- Job: closes the underside of a robotic mower's nose, where the chassis has open pockets, and comes off for service.
- Datum: the front screw boss on the centre line; distances run rearward.
- Chassis bosses for 3.5 mm tapping screws: 0; 14 (29 to each side); 94 (35 to each side).
- Pockets to cover: two slots 63 x 5 across the nose at 34 and 74; round holes up to 10 wide at 15 on the centre line, and at 26 and 82, 38 to each side.
- Two 5 mm chassis drains at 92, 18 to each side, must still empty.
- The flat belly runs from 8 ahead, 40.5 to each side, to 109 behind, 56 to each side.
- Scrapes over stones and lawn edges with up to 95 N, the weight on the front axle. Wet grass, hosing, -10 to 40 °C.
- 80,000 a year.

The cover has to bridge the pockets, survive scraping and let two drains through.

I mould it in PP-GF30, which is stiff, takes up hardly any water and suits 80,000 a year. It is a flat plate 3 mm thick, 110 long, and 80 wide in front widening to 108 behind, so it stays on the flat belly and covers every pocket. Five 4 mm holes clear the screws.

The lower edge is bevelled by 1.6 mm, so a stone slides under it instead of catching. Pan-head screws in plain holes would spoil this: their heads would stand 2.6 mm below the plate, where stones catch them and wear their recesses away. So each of the five holes has a 90° countersink from below, 8.4 mm wide and 2.2 mm deep, for countersunk 3.5 x 13 tapping screws, whose heads lie flush.

A plain plate would shut the drains. Two gutters in the upper face, 6 wide and 1.2 deep, start under them and run out at the rear edge. That leaves 1.8 mm of plate below. Four more 5 mm holes let out water that gets in between cover and chassis.

CAD program (CadQuery, mm):

```python
"""Nose cover, on the mower's axes: y runs rearward, with the front screw boss at y = -267; z runs up, with the belly at z = 58."""

import math
import cadquery as cq

SIDES = (1, -1)


def pairs(places):
    return [(s * x, y) for x, y in places for s in SIDES if s > 0 or x]


CLEAR = 4.0
WALL = 3.0
BELLY_Z = 58
NOSE_SCREWS = pairs([(0, -267), (29, -253), (35, -173)])
NOSE_DRAINS = pairs([(18, -175)])


def taper(inset, height):
    return math.degrees(math.atan2(inset, height))


outline = (
    cq.Sketch()
    .polygon([(40, -275), (54, -165), (-54, -165), (-40, -275), (40, -275)])
    .vertices("<Y")
    .fillet(14)
    .reset()
    .vertices(">Y")
    .fillet(12)
    .reset()
)

gutter_outlines = (
    cq.Sketch()
    .push([(x, y + 7) for x, y in NOSE_DRAINS])
    .rect(6, 20)
    .reset()
    .vertices()
    .fillet(2)
    .reset()
)

# they lead the chassis' drains out over the cover
nose_gutters = (
    cq.Workplane("XY", origin=(0, 0, BELLY_Z))
    .placeSketch(gutter_outlines)
    .extrude(-1.2, taper=10)
)

# a flat cover under the chassis, with sunk grooves and drain holes
cover = (
    cq.Workplane("XY", origin=(0, 0, BELLY_Z))
    .placeSketch(outline)
    .extrude(-1.5, taper=taper(0.03, 1.5))
    .faces("<Z")
    .wires()
    .toPending()
    .extrude(-(WALL - 1.5), taper=taper(1.6 - 0.03, WALL - 1.5))
    .cut(nose_gutters)
)

# seen from below, with y reversed
below = cq.Workplane(cq.Plane(origin=(0, 0, BELLY_Z - WALL), xDir=(1, 0, 0), normal=(0, 0, -1)))

# countersinks from below, 8.4 wide at the lower face and 2.2 deep
cover = (
    cover.copyWorkplane(below)
    .pushPoints([(x, -y) for x, y in NOSE_SCREWS])
    .cskHole(CLEAR, 8.4, 90)
    .copyWorkplane(below)
    .pushPoints([(x, -y) for x, y in pairs([(42, -217), (44, -184)])])
    .hole(5)
)

result = cover
```
